- Upright at each corner of a process machine's cabinet, 770 mm high, between a foot plate and the top deck. Heights are from its lower end.
- Rails of 40 mm square slotted profile meet it from two sides, flush with the cabinet's outer faces. They end 80 mm short of the outer corner. Front or rear rails are centred at 20 and 750 mm, end rails at 20 and 672 mm, at one corner also at 205 mm. Each brings an M8 screw.
- Foot plate and deck each have two 9 mm holes, 20 mm from one outer face and 60 mm from the other. The deck's corner has a 40 mm radius.
- An M16 levelling screw rises past the lower end, 80 mm in from both outer faces.
- Door hinges sit at 150 and 620 mm, with M5 screws. Earth points and panel clips come at various heights.
- Worst load: 320 kg on two diagonal posts, 1,570 N each.
- 240 a year, for all four corners.

Rails arrive from two sides at unequal heights, and hinges, clips and earth points land in between. I use anodised 6063 slotted profile, because its slots take a T-nut at any height and the sides need no drilling.

The section is an L inside 80 × 80 mm: two 40 mm cells joined by a hollow corner. Each cell lines up with one run of rails, so the outer faces stay flush. The open inner corner clears the levelling screw, which a full 80 mm square would foul. The outside is rounded to 40 mm to follow the deck.

Both cores are tapped M8, 24 mm deep, at both ends, for the foot plate and the deck. The section is symmetrical about its diagonal and both ends are alike, so one part fits every corner.

Strength doesn't decide the size: 1,570 N on about 1,500 mm² of metal is 1 N/mm². The work is a square saw cut and four threads, which suits 240 a year.

CAD program (FreeCAD, mm):

```python
"""Corner post."""

import math

import FreeCAD as App
import Part
from FreeCAD import Vector

CELL = 40
HALF = CELL / 2
SLOT_W, SLOT_LIP, SLOT_DEEP = 8.2, 4.5, 12.2  # slot 8, for M5 to M8 slot nuts
SLOT_ROOM, SLOT_KNEE, SLOT_FLOOR = 20, 7.7, 11
CORE_D = 6.8
CORE_TAP = 24
FRAME_Z, FRAME_TOP = 80, 850
Z = Vector(0, 0, 1)


def holes(shape, points, way, d, deep):
    return shape.cut([Part.makeCylinder(d / 2, deep, Vector(*p), way) for p in points])


def outline(points):
    """A face through (x, y) or (x, y, corner radius). Rounded corners are square."""
    corners = [Vector(p[0], p[1], 0) for p in points]
    edges, starts, ends = [], [], []
    for i, p in enumerate(points):
        corner = corners[i]
        start = end = corner
        if len(p) == 3:
            radius = p[2]
            back = (corners[i - 1] - corner).normalize()
            ahead = (corners[(i + 1) % len(corners)] - corner).normalize()
            start = corner + back * radius
            end = corner + ahead * radius
            middle = corner + (back + ahead) * (radius * (1 - math.sqrt(0.5)))
            edges.append(Part.Arc(start, middle, end).toShape())
        starts.append(start)
        ends.append(end)
    for a, b in zip(ends, starts[1:] + starts[:1]):
        edges.append(Part.LineSegment(a, b).toShape())
    return Part.Face(Part.Wire(Part.sortEdges(edges)[0]))


ROOM_SIDE = [(SLOT_ROOM / 2, HALF - SLOT_LIP), (SLOT_ROOM / 2, HALF - SLOT_KNEE), (SLOT_FLOOR / 2, HALF - SLOT_DEEP)]
SLOT_SIDE = [(SLOT_W / 2, HALF), (SLOT_W / 2, HALF - SLOT_LIP), *ROOM_SIDE]
SLOT = SLOT_SIDE + [(-x, y) for x, y in SLOT_SIDE[::-1]]
CORNER_VOID = [(12, 12), (18, 12), (18, 18), (12, 18)]
WEB_SIDE = [(SLOT_FLOOR / 2, -SLOT_DEEP), (SLOT_ROOM / 2, -SLOT_KNEE), (HALF - 3, -SLOT_KNEE)]  # the void between two cells


def section(outer, cells, void):
    """A slotted section. Each cell is its middle, the turns of its slots from +y, and those of its corner voids from +x +y."""
    slot, corner = outline(SLOT), outline(CORNER_VOID)
    cuts = [outline(void)]
    for (x, y), slot_turns, corner_turns in cells:
        middle = Vector(x, y, 0)
        cuts.append(Part.Face(Part.Wire(Part.Circle(middle, Z, CORE_D / 2).toShape())))
        for shape, turns in ((slot, slot_turns), (corner, corner_turns)):
            for turn in turns:
                cuts.append(shape.rotated(Vector(0, 0, 0), Z, turn).translated(middle))
    return outline(outer).cut(cuts).Faces[0]


POST_WEB = [(y, HALF - x) for x, y in WEB_SIDE[::-1]] + [(y, HALF + x) for x, y in WEB_SIDE]
POST_SECTION = section([(0, 0), (0, -CELL, 2), (CELL, -CELL, 2), (CELL, CELL, CELL), (-CELL, CELL, 2), (-CELL, 0, 2)],
                       [((-HALF, HALF), (0, 90, 180), (90, 180)), ((HALF, -HALF), (90, 180, 270), (180, 270))],
                       POST_WEB + [(CELL - 3, CELL - 3, CELL - 3)] + [(y, x) for x, y in POST_WEB[::-1]] + [(3, 3)])

high = FRAME_TOP - FRAME_Z
post = POST_SECTION.extrude(Vector(0, 0, high))
for z, way in ((0, Z), (high, -Z)):
    post = holes(post, [(-HALF, HALF, z), (HALF, -HALF, z)], way, 8, CORE_TAP)

result = post
Part.show(result)
```
